In a towing coupling, a cage's rail is drawn against two rubber bumpers. They need a backing that stands across the coupling's rear end. Sizes in mm: x from the coupling's centreline, z up from the underside of its steel floor.

1. Floor: 10 thick, 182 wide, ending square against the backing's front. A slot on its centreline, 11.4 wide and 75 long, is open at this end and lets the hook of item 4 through.
2. Bumpers on the rear face: centres at x = ±75, z = 35, each with M6 inserts 15 above and below. M6 × 12 screws come from the front.
3. In an emergency stop the rail pushes with up to 530 N, at worst on one bumper and at z = 55.
4. A hook, 10 thick, rises below the centre. It must stop when its upper edge is at z = 0, with up to 580 N.
5. Two steel jaws join the rear face at x = ±47, from z = 63 to 83.
6. Two sensor leads pass in 7 mm grommets at x = ±36, z = 73.
7. A cover leaves 206 in width and 85 in height.

200 a year; painted.

One flat plate does all these jobs: 202 × 83 mm of 5 mm S235, laser cut and welded to the floor's end. It clears the cover by 2 mm at each side and at the top.

Its lower edge is level with the floor's underside, at z = 0. There it bridges the hook's path and becomes the stop: 580 N on 10 × 5 mm is 11.6 MPa, so no separate stop is needed.

The rail's push bends the plate over the floor's upper face, at z = 10. At worst that is 530 N × 45 mm. If only 80 mm of width beside one bumper carries it, the stress is 72 MPa, against a yield of 235.

Four 6.6 mm holes take the bumper screws. After 5 mm of plate, 7 mm of each M6 × 12 remain for the insert. Two 7 mm holes take the grommets, and end 5 mm short of the jaws.

The part in FreeCAD (millimetres):

```python
"""Buffer plate. It lies on its rear face, z = 0, and its front is at z = 5.
y is the height above the ground: the underside of the coupling's floor, the brief's z = 0, is at y = 193."""

import FreeCAD as App
import Part
from FreeCAD import Vector

SIDES = (-1, 1)
CLEAR = {3: 3.4, 4: 4.5, 5: 5.5, 6: 6.6, 8: 9, 10: 11}


def both(*spots):
    """The spots of the right side, and before them those of the left."""
    return [(s * x, y) for s in SIDES for x, y in spots]


PLATE = 5
STOUT = 10
BUSH = (24, 30, 3, 16)
BEAM_Z = 157
BEAM = (50, 3)
BEAM_TOP = BEAM_Z + BEAM[0] / 2
COLLAR = (32, 8)
COUPLING_Z = BEAM_TOP + COLLAR[1] + BUSH[2]
BOX_W = (160, 210)
SPACER_L = 75
CART_RAIL, RAIL_Z, RAIL_RISE = 16, 228, 20  # the cage's rail floats 20 up to the keepers, and 27 down to the hook's arm
BUMPERS_X = both((75, RAIL_Z))
BUMPER_SCREWS = [(0, -15), (0, 15)]
KEEPER_Z = RAIL_Z + CART_RAIL / 2 + RAIL_RISE
SENSOR_PORTS, SENSOR_PORT_D = both((36, KEEPER_Z + 10)), 7


def moved(spots, by):
    return [(x + by[0], y + by[1]) for x, y in spots]


def holes(spots, d):
    """Round holes right through the plate."""
    return [Part.makeCylinder(d / 2, PLATE + 2, Vector(x, y, -1)) for x, y in spots]


BUMPER_HOLES = [spot for at in BUMPERS_X for spot in moved(BUMPER_SCREWS, at)]


def make_buffer_plate():
    width, height = BOX_W[1] - 8, STOUT + SPACER_L - 2
    plate = Part.makeBox(width, height, PLATE, Vector(-width / 2, COUPLING_Z, 0))
    corners = [e for e in plate.Edges if e.BoundBox.ZLength > PLATE / 2]
    plate = plate.makeFillet(3, corners)
    return plate.cut(holes(BUMPER_HOLES, CLEAR[6]) + holes(SENSOR_PORTS, SENSOR_PORT_D))


result = make_buffer_plate()
Part.show(result)
```
